- Job: hold a slide switch in a toy's hollow base from below, and shield its solder joints from the cell bay.
- Datum: table height; x inward from the switch's front face; y rearward from its middle.
- Switch, without ears: 5 deep, 11.6 long, 5.7 high, underside 2.7 above the table. Three pins 3 long point inward at y −3, 0 and 3.
- Knob: 3 square, centred 5.55 high, moves 3 along y. It passes a slot in the outer wall that is 6.8 long and open down to the table.
- The base holds the switch above and endwise: a ceiling 8.5 above the table, and two ribs 0.15 beyond its ends that reach down to 2.6.
- Two bosses end 4.4 above the table, at x 9.7, y −10.7 and 7.6. Screws: 2.3 × 8, heads 4.4 × 1.9.
- Room: outer wall at x −0.3, front wall at y −19.5, rear wall at y 13 as far as x 7.2 and open beyond, battery cover from x 18.9.
- Leads leave at the rear, at x 14 to 16.5.
- A child pushes the knob with about 2 N.
- Quantity: 100,000 a year.

The switch has no ears to screw down, so this cover has to trap it. A flat ABS plate, 1.5 mm thick, lies 0.1 mm under the switch, and two short stops stand 0.1 mm behind its body, outside the three pins. An inward push on the knob therefore ends on the stops and not on the solder joints.

The slot for the knob is open at the bottom so that the switch can drop in. A tongue on the plate's edge fills it again up to 0.3 mm below the knob.

A side wall rises to 8 mm above the table between the pins and the cell bay. A short rear wall stops before the leads and leaves them a gap.

The two screws sit in cups whose counterbores take the whole head, 0.2 mm below the plate's face, so nothing scratches the table. Everything stands on one side of the plate or is sunk from the other, so the injection mould needs no slide.

The model, in OpenSCAD:

```openscad
// Switch cover. z is up from the table; x and y are the whole toy's: the switch's front face lies at x = -35.2, its middle at y = 21.

$fn = 96;

WALL = 1.5;
RIB = 1.2;
FINE_DRAFT = 0.6;  // ribs and bores
CLEAR_D = 2.6;
COUNTERBORE_D = 5.2;
CUP_D = 7.2;
BASE_LEFT = -37;
WRIST_LEFT = -29.5;
WRIST_FRONT = 35.5;
SKIRT_R = 6;
LID_Z = 8;
SWITCH_SIZE = [5, 11.6, 5.7];
SWITCH_AT = [-35.2, 21, 5.55];
SWITCH_TRAVEL = 3;
KNOB = 3;
SWITCH_COVER_Z = [1.1, 2.6];
SWITCH_COVER_RIGHT = -17;
SWITCH_SEAT = 3.2;
SWITCH_SCREWS = [[-25.5, 10.3], [-25.5, 28.6]];

low = SWITCH_COVER_Z[0];
top = SWITCH_COVER_Z[1];
right = SWITCH_COVER_RIGHT;
back = WRIST_FRONT - WALL - 0.2;
left = BASE_LEFT + WALL + 0.2;
front = WALL + 0.2;
behind = SWITCH_AT[0] + SWITCH_SIZE[0] + 0.1;
tab_y = about(SWITCH_AT[1], KNOB + SWITCH_TRAVEL + 0.2);

eps = 0.01;
sink = 0.5;  // how far walls and bosses reach down into the plate

function about(middle, width) = [middle - width / 2, middle + width / 2];

module rectangle(xs, ys)
    polygon([[xs[0], ys[0]], [xs[1], ys[0]], [xs[1], ys[1]], [xs[0], ys[1]]]);

// A wall standing on the plate: true to size at the plate's top, leaning in toward end.
module wall(xs, ys, end) {
    size = [xs[1] - xs[0], ys[1] - ys[0]];
    height = end - top;
    lean = 2 * height * tan(FINE_DRAFT);
    hull() {
        translate([0, 0, top - sink])
            linear_extrude(sink)
                rectangle(xs, ys);
        translate([(xs[0] + xs[1]) / 2, (ys[0] + ys[1]) / 2, top])
            linear_extrude(height, scale = [1 - lean / size[0], 1 - lean / size[1]])
                square(size, center = true);
    }
}

// A core pin: d across at start, narrowing toward end.
module pin(d, start, end, angle = FINE_DRAFT)
    translate([0, 0, start])
        cylinder(h = end - start, r1 = d / 2, r2 = d / 2 - (end - start) * tan(angle));

// A boss that is d across at its tip and widens toward its root.
module boss(d, tip, root)
    pin(d + 2 * (tip - root) * tan(FINE_DRAFT), root, tip);

module plate()
    translate([0, 0, low])
        linear_extrude(top - low) {
            hull() {
                translate([left + SKIRT_R - WALL, front + SKIRT_R - WALL])
                    circle(SKIRT_R - WALL);
                polygon([[right, front], [right, back], [left, back]]);
            }
            rectangle([BASE_LEFT + 0.1, left + 1], tab_y);
        }

difference() {
    union() {
        plate();
        translate([0, 0, low])
            linear_extrude(SWITCH_AT[2] - KNOB / 2 - 0.3 - low)
                rectangle([BASE_LEFT + 0.1, left], tab_y);

        // A side wall toward the cells, a rear wall that leaves a gap for the leads, and two stops behind the switch
        wall([right - RIB, right], [front, back - 4], LID_Z);
        wall([WRIST_LEFT + WALL, right - 6], [back - RIB, back], LID_Z - 1);
        for (way = [-1, 1])
            wall([behind, behind + 3], about(SWITCH_AT[1] + way * 5, RIB), SWITCH_AT[2] + 1);

        for (at = SWITCH_SCREWS)
            translate(at)
                boss(CUP_D, SWITCH_SEAT + RIB, top - sink);
    }
    for (at = SWITCH_SCREWS)
        translate(at) {
            pin(COUNTERBORE_D - 0.2, low - eps, SWITCH_SEAT);
            pin(CLEAR_D, SWITCH_SEAT - eps, SWITCH_SEAT + RIB + eps, angle = 0);
        }
}
```
